- 20,000 a year, one for each pipe union that passes through a gas box panel.
- Its job is to clamp the panel against the union's fixed hexagon, and to stay tight.
- Distances run from that hexagon's rear face, which touches the panel.
- Union: 9/16-18 UNF male thread, full from 3.5 to 27.2 mm, with 45 degree ends down to 12.2 mm; tip at 33 mm. Before the thread is a 14.5 mm pilot up to 0.8 mm, then a 45 degree cone down to 12.2 mm.
- Panel: stainless, 1.5 to 10 mm thick, hole 15.1 mm, up to 0.3 mm off the thread's axis.
- The last 15 mm before the tip must stay free for a coupling nut, also on the thickest panel.
- Tightened to 20 N m, about 7 kN of pull.
- Neighbouring lines allow 25 mm at the widest. The union's hexagon is 3/4 inch 316 bar.
- Clean room use, with bake-out at 450 °C.

A stock 9/16-18 jam nut is 7/8 inch across flats, or 25.7 mm over the corners, so it doesn't fit and this one is made. I use the union's own 3/4 inch 316 hexagon bar: 22.0 mm over the corners, the same spanner size and the same expansion in the bake.

The thickest panel leaves 33 - 10 - 15 = 8 mm. At 6.4 mm thick the nut fits and has 3.5 turns at the pitch line. On 1.5 mm sheet 2.9 turns engage, and 7 kN shears them at about 81 MPa, below yield.

A plain-edged thread would hit the pilot's cone before it clamped 1.5 mm sheet. A 90 degree countersink to 14.8 mm lets the nut come to 0.65 mm. Both faces have it, so either can face the panel. The 15 degree corner chamfers leave an 18.8 mm bearing circle.

It is turned and tapped on the end of a fed bar and parted off, which keeps both faces square to the thread, then tumbled.

The part in CadQuery (millimetres):

```python
"""Jam nut. Here z = 0 is one of its own faces, not the rear face of the union's hexagon."""

from math import cos, radians, tan
import cadquery as cq

THREAD_D = 14.29
HEX_AF, HEX_FACE_D, HEX_CHAMFER_ANGLE = 19.05, 18.8, 15
NUT_T, NUT_SINK_D = 6.4, 14.8
HEX_AC = HEX_AF / cos(radians(30))


def hexagon(thickness):
    """A length of hexagon bar with its corners chamfered on both sides."""
    face_r = HEX_FACE_D / 2
    apex_r = face_r + thickness / 2 / tan(radians(HEX_CHAMFER_ANGLE))
    envelope = (
        cq.Workplane("XZ")
        .polyline([(0, 0), (face_r, 0), (apex_r, thickness / 2), (face_r, thickness), (0, thickness)])
        .close()
        .revolve(360, (0, 0), (0, 1))
    )
    return cq.Workplane("XY").polygon(6, HEX_AC).extrude(thickness).intersect(envelope)


result = (
    hexagon(NUT_T)
    .faces(">Z")
    .workplane(origin=(0, 0, NUT_T))
    .hole(THREAD_D)
    .faces("|Z")
    .edges(cq.selectors.RadiusNthSelector(0))
    .chamfer((NUT_SINK_D - THREAD_D) / 2)
)
```
